A robot's wrist flips its gripper through 90° about this shaft. From the shaft's middle outwards: a gear 28 mm long with a 16 mm bore is driven by a rack with up to 1400 N at 24 mm radius; on both sides of it lie the lugs of the swinging bracket, also bored 16 mm, out to ±37 mm. Ball bearings 12 x 28 x 8 mm sit with their inner faces at ±38 mm, in housings closed at ±49 mm. Gear and lugs have keyways 5 mm wide and 2.3 mm deep, and must turn together. The gripper and its part weigh 8 kg. 200 shafts a year.

The gear's torque, 1400 x 0.024 = 33.6 N m, must reach both lugs. One long key through all three does this and lines them up; pins would weaken the shaft at three places. The keyway is 70 mm long and 3 mm deep, closed at both ends so that the key can't wander.

Taken alone between bearings 84 mm apart, the shaft bends under 1400/cos 20° = 1490 N with 31 N m. In a 16 mm round with a keyway that is about 105 MPa, easy for 42CrMo4.

It is turned from bar, the keyway milled and the journals ground. The middle, 15.97 mm across and 76 mm long, slides through gear and lugs. The journals measure 12.01 mm, a light press fit in the bearings. The step between gives each inner ring a shoulder, and a relief 1 mm wide lets the ring seat squarely. At 94 mm overall, the ends stay 2 mm clear of the housings.

The model, in CadQuery:

```python
"""Pivot shaft."""

import cadquery as cq

SHAFT_D = 16
SHAFT_PLAY = 0.03
KEY_B = 5
KEY_SHAFT_DEPTH = 3
BARREL_W = 76
BEARING_W = 8
JOURNAL_D = 12.01
LONG_KEY_L, RELIEF_D, RELIEF_W = 70, 11.6, 1
LEAD_IN = 0.5

PIVOT_L = BARREL_W + 2 * (BEARING_W + 1)


def keyway(length):
    """The closed keyway of a 16 mm shaft along Z, on its +X side."""
    return (
        cq.Workplane("YZ")
        .workplane(offset=SHAFT_D / 2 - KEY_SHAFT_DEPTH)
        .slot2D(length, KEY_B, 90)
        .extrude(KEY_B)
    )


def make_ring(bore, outside, width, z=0):
    return (
        cq.Workplane("XY")
        .workplane(offset=z)
        .circle(outside / 2)
        .circle(bore / 2)
        .extrude(width)
    )


slot = keyway(LONG_KEY_L)
relief = make_ring(RELIEF_D, JOURNAL_D, RELIEF_W, BARREL_W / 2)

barrel = (
    cq.Workplane("XY")
    .circle((SHAFT_D - SHAFT_PLAY) / 2)
    .extrude(BARREL_W / 2, both=True)
    .edges("%CIRCLE")
    .chamfer(LEAD_IN)
)
shaft = (
    cq.Workplane("XY")
    .circle(JOURNAL_D / 2)
    .extrude(PIVOT_L / 2, both=True)
    .edges("<Z or >Z")
    .chamfer(LEAD_IN)
    .union(barrel)
    .cut(relief)
    .cut(relief.mirror("XY"))
    .cut(slot)
)

result = shaft
```
